A toy drone's front camera head, 15.2 mm wide at its pivot and 2 g in mass, must hang under the body so that a finger can tilt it from level to straight down and it stays put; 200,000 carriers are needed a year. From the middle of the pivot axis, with y rearward and z up, the body's flat deck is at z 10.4 with two 1.35 mm holes at x ±9.5, y 6.3, and the chest wall stands at y 8. The head closes in two halves round the pivot: its eyes are 3.2 mm bores from x ±5.85 to ±6.95, each with a recess outside that for an O-ring of 3 x 1 mm, to be squeezed to 0.85 mm, and at straight down a lug on its back, x 2.8 to 4.9, stands up to z 9 with its leading face at y 2.6.

The rings only give even friction if the two cheeks keep their distance, so I make both cheeks and a bar between them as one ABS moulding. The cheeks' inner faces stand at x ±7.8, which leaves 0.85 mm for each ring and 0.2 mm beside the head. Pins of 3 mm reach in to x ±5.6, right through the eyes; the head closes round them, so nothing has to spring apart.

A post behind each cheek runs up to the deck, ending 0.1 mm short of the chest wall. Each takes a tapping screw from above in a 0.95 mm pilot, 3.7 mm deep. The bar lies flat under the deck, 1.2 mm thick, and leaves the middle open below it. A tab on it reaches down to z 8 with its rear face at y 2.6, so it catches the lug over 1 mm at straight down.

The mould parts at the pivot's height, with draft both ways. A slide at each side forms the groove round the cheek's cap.

The part in build123d (millimetres):

```python
"""Camera fork. The middle of the pivot axis is at (0, -31.2, 11.9)."""

import math
from build123d import *

DRAFT = 1
PIN_DRAFT = 0.7
PILOT = 0.95
TILT_Y = -31.2
TILT_Z = 11.9
DECK_Z = 22.3
CHEST_Y = -23.2
TRUNNION_D = 3
CHEEK_X = 7.8
STOP_LUG = ((2.8, 4.9), (-4.6, -2.6), 9)  # x, z and reach
CHEEK = [(5.3, CHEEK_X - 0.5), (5.3, 9.2), (4.7, 9.9), (4.7, 11.5), (4.2, 12)]  # radius, x
CHEEK_CAP_R, CHEEK_GROOVE_R, CHEEK_GROOVE_X, CHEEK_BRIDGE = 2.05, 2.7, 11.3, 2.4
FORK_POST_Y, FORK_X, FORK_FOOT_Z, BRACKET_HALF, BAR_Z = (-26.4, CHEST_Y - 0.1), 11.15, 7.3, 3.4, 21.1
FORK_SCREW, STOP_TAB = (9.5, -24.9), (2.6, 5.2)
SIDES = (1, -1)
CUT = Mode.SUBTRACT


def slope(degrees):
    return math.tan(math.radians(degrees))


def mirrored(outline, side=-1):
    return [(side * u, *rest) for u, *rest in outline]


def whole(half):
    return list(half) + mirrored(half)[::-1]


def both(place):
    return [(side * place[0], place[1]) for side in SIDES]


def rect(u0, u1, v0, v1, radius=0):
    return [(u0, v0, radius), (u1, v0, radius), (u1, v1, radius), (u0, v1, radius)]


def corners(outline):
    """Each corner with the unit directions to its two neighbours, and its radius."""
    points = [Vector(*corner[:2]) for corner in outline]
    for k, point in enumerate(points):
        yield point, (points[k - 1] - point).normalized(), (points[(k + 1) % len(points)] - point).normalized(), (*outline[k], 0)[2]


def inset(outline, by):
    """The outline with every side moved inward."""
    way = math.copysign(1, sum(a[0] * b[1] - b[0] * a[1] for a, b in zip(outline, [*outline[1:], outline[0]])))
    moved = []
    for point, back, on, radius in corners(outline):
        sine = on.cross(back).Z * way
        point += (back + on) * (by / sine)
        moved.append((point.X, point.Y, radius and max(radius - math.copysign(1, sine) * by, 0.1)))
    return moved


def spot(u, v, at, axis):
    return Vector({"z": (u, v, at), "y": (u, at, v), "x": (at, u, v)}[axis])


def sketch(outline, at, axis="z"):
    """The outline as a face across the axis: in x and y across z, in x and z across y, in y and z across x."""
    runs = []
    for point, back, on, radius in corners(outline):
        half = math.radians(back.get_angle(on)) / 2
        run = [point + back * (radius / math.tan(half)), point + (back + on).normalized() * (radius / math.sin(half) - radius), point + on * (radius / math.tan(half))] if radius else [point]
        runs.append([spot(p.X, p.Y, at, axis) for p in run])
    edges = []
    for run, after in zip(runs, [*runs[1:], runs[0]]):
        edges += [Edge.make_three_point_arc(*run)] if len(run) > 1 else []
        edges.append(Edge.make_line(run[-1], after[0]))
    return Face(Wire(edges))


def tiers(*levels, axis="z", mode=Mode.ADD):
    """Straight walls from each (level, outline) to the next."""
    loft([sketch(outline, at, axis) for at, outline in levels], ruled=True, mode=mode)


def pad(outline, start, end, draft=DRAFT, axis="z", mode=Mode.ADD):
    """The outline at start, drawn to end and narrowing by the draft."""
    if draft:
        tiers((start, outline), (end, inset(outline, abs(end - start) * slope(draft))), axis=axis, mode=mode)
    else:
        extrude(sketch(outline, start, axis), end - start, dir=spot(0, 0, 1, axis), mode=mode)


def pocket(outline, start, end, draft=0, axis="z"):
    pad(outline, start, end, draft, axis, CUT)


def boss(places, d, start, end, draft=PIN_DRAFT, axis="z", mode=Mode.ADD):
    """Round posts of diameter d at start, narrowing by the draft toward end."""
    length, way = abs(end - start), spot(0, 0, end - start, axis)
    with Locations(*[Plane(spot(u, v, (start + end) / 2, axis), z_dir=way).location for u, v in places]):
        if draft:
            Cone(d / 2, d / 2 - length * slope(draft), length, mode=mode)
        else:
            Cylinder(d / 2, length, mode=mode)


def bore(places, d, start, end, draft=0, axis="z"):
    boss(places, d, start, end, draft, axis, CUT)


(y0, y1), pivot = FORK_POST_Y, Axis((0, TILT_Y, TILT_Z), (1, 0, 0))
with BuildPart() as fork:
    # The left cheek, drafted both ways from the pivot's height
    revolve(sketch([(CHEEK[0][1], TILT_Y), *[(x, TILT_Y - r) for r, x in CHEEK], (CHEEK[-1][1], TILT_Y)], TILT_Z), pivot)
    bracket = [(CHEEK_X - 0.5, TILT_Y), (11.6, TILT_Y), (11.6, y0 - 0.2), (FORK_X - 0.3, y0 + 0.8), (CHEEK_X - 0.5, y0 + 0.8)]
    tiers((TILT_Z - BRACKET_HALF, inset(bracket, 0.07)), (TILT_Z, bracket), (TILT_Z + BRACKET_HALF, inset(bracket, 0.07)))
    pad(whole([(CHEEK_X + 9 * slope(PIN_DRAFT), TILT_Z - 9), (CHEEK_X, TILT_Z), (CHEEK_X + 9 * slope(PIN_DRAFT), TILT_Z + 9)]), -40, -20, 0, "y", CUT)
    pad([(CHEEK[-1][1] - 0.1, TILT_Z - 6), (CHEEK[-1][1] - 0.02, TILT_Z), (CHEEK[-1][1] - 0.1, TILT_Z + 6), (13, TILT_Z + 6), (13, TILT_Z - 6)], -40, -20, 0, "y", CUT)
    with BuildPart(mode=CUT):  # the groove round the cap, bridged at the back
        boss([(TILT_Y, TILT_Z)], 2 * CHEEK_GROOVE_R, CHEEK_GROOVE_X, 13, 0, "x")
        pocket(rect(TILT_Y, y0, TILT_Z - CHEEK_BRIDGE / 2, TILT_Z + CHEEK_BRIDGE / 2), CHEEK_GROOVE_X, 13, axis="x")
    boss([(TILT_Y, TILT_Z)], 2 * CHEEK_CAP_R, CHEEK_GROOVE_X, CHEEK[-1][1] + 0.2, 5, "x")
    boss([(TILT_Y, TILT_Z)], TRUNNION_D, CHEEK_X + 0.2, CHEEK_X - 2.2, 0, "x")
    tiers(*[(z, rect(CHEEK_X - 0.07 + (DECK_Z - z) * slope(PIN_DRAFT), FORK_X - by, y0 + by, y1 - by)) for z, by in ((FORK_FOOT_Z, 0.07), (TILT_Z, 0), (DECK_Z, 0.11))])
    mirror(about=Plane.YZ)
    # The bar under the deck, with the tab that stops the head looking straight down
    stop = TILT_Y - STOP_LUG[1][1]
    pad(rect(-CHEEK_X - 0.5, CHEEK_X + 0.5, y0 + 0.2, y1 - 0.2), BAR_Z, DECK_Z, 0)
    pad(rect(*STOP_TAB, stop - 1.1, y0 + 0.5), BAR_Z, DECK_Z, 0)
    pad(rect(*STOP_TAB, stop - 1.1, stop), BAR_Z, BAR_Z - 1.2, 0)
    bore(both(FORK_SCREW), PILOT, DECK_Z, DECK_Z - 3.7)

result = fork.part
```
